- Cross member of an indoor 12 kV switch frame. It carries the upper fixings of three poles.
- Distances are from the wall, the centre pole and the switch's zero height.
- It spans the frame's side plates: inner faces 301 mm either side of centre, 152 mm deep here.
- Poles stand at -210, 0 and 210 mm. Each has two M10 stand-offs, 34 mm apart at height 698, ending 148 mm from the wall. Bolt flanges are 22.3 mm across.
- A skirt's two side walls, 84 mm apart, flank each pair. Above height 672 they reach back to 134 mm from the wall.
- Behind, two springs come forward to 63 mm from the wall at height 636.
- At 50 kA peak a pole is pushed sideways with 2.4 kN/m × 0.71 m = 1.7 kN. Its upper fixings take about 0.65 kN.
- 2,000 a year.

Three pairs of stand-offs need a steel face 148 mm from the wall, but the poles' skirts reach back past that face. A full-height flange would hit them. So the front lip is only 22 mm high, and rises to 76 mm in a tab behind each pole. A tab is 60 mm wide, which leaves 12 mm to the skirt on each side and room for both bolt flanges.

The beam is laser-cut and folded from 4 mm sheet, so lip, tabs and holes come from one blank. The 11 mm holes lie well above the bend and stay round. The horizontal web is 82 mm deep and stops 3 mm short of the springs.

Its ends stand 4 mm inside the side plates' front edge, which leaves a ledge for the weld. S355 welds well and yields later than plain S235; that helps because the tabs alone back the upper bolts. How far they twist at 50 kA is still to be tested.

The model, in FreeCAD:

```python
"""Pole beam.

x = 0 is the wall and the poles lie toward -x; z = 0 is the beam's underside, at height 636.
"""

import FreeCAD as App
import Part
from FreeCAD import Vector

SIDES = (-1, 1)
CLEAR = {4: 4.5, 5: 5.5, 6: 6.6, 8: 9, 10: 11, 12: 13.5}
PITCH = 210
POLES = (-PITCH, 0, PITCH)
SHEET = 4
INSIDE = 301
BEAM_X = -148
POLE_BEAM_Z = 636
POLE_BOLT = (17, 698)

bolt_z = POLE_BOLT[1] - POLE_BEAM_Z
top = bolt_z + 14
lip = 22

# the folded sheet, with the front face of its lip at BEAM_X
section = Part.makePolygon([Vector(x, -INSIDE, z) for x, z in (
    (BEAM_X, 0), (-66, 0), (-66, SHEET), (BEAM_X + SHEET, SHEET),
    (BEAM_X + SHEET, lip), (BEAM_X, lip), (BEAM_X, 0))])
beam = Part.Face(section).extrude(Vector(0, 2 * INSIDE, 0))
for x, z, radius in ((BEAM_X, 0, 2 * SHEET), (BEAM_X + SHEET, SHEET, SHEET)):
    bend = [e for e in beam.Edges if e.CenterOfMass.distanceToPoint(Vector(x, 0, z)) < 0.01]
    beam = beam.makeFillet(radius, bend)

tabs = []
bolts = []
for y in POLES:
    # a tab behind each pole
    tab = Part.makeBox(SHEET, 60, top - lip, Vector(BEAM_X, y - 30, lip))
    corners = [e for e in tab.Edges
               if e.CenterOfMass.z > top - 0.01 and abs(e.Length - SHEET) < 0.01]
    tabs.append(tab.makeFillet(5, corners))
    for s in SIDES:
        bolts.append(Part.makeCylinder(CLEAR[10] / 2, SHEET + 2,
                                       Vector(BEAM_X - 1, y + s * POLE_BOLT[0], bolt_z),
                                       Vector(1, 0, 0)))

result = beam.multiFuse(tabs).cut(bolts).removeSplitter()
Part.show(result)
```
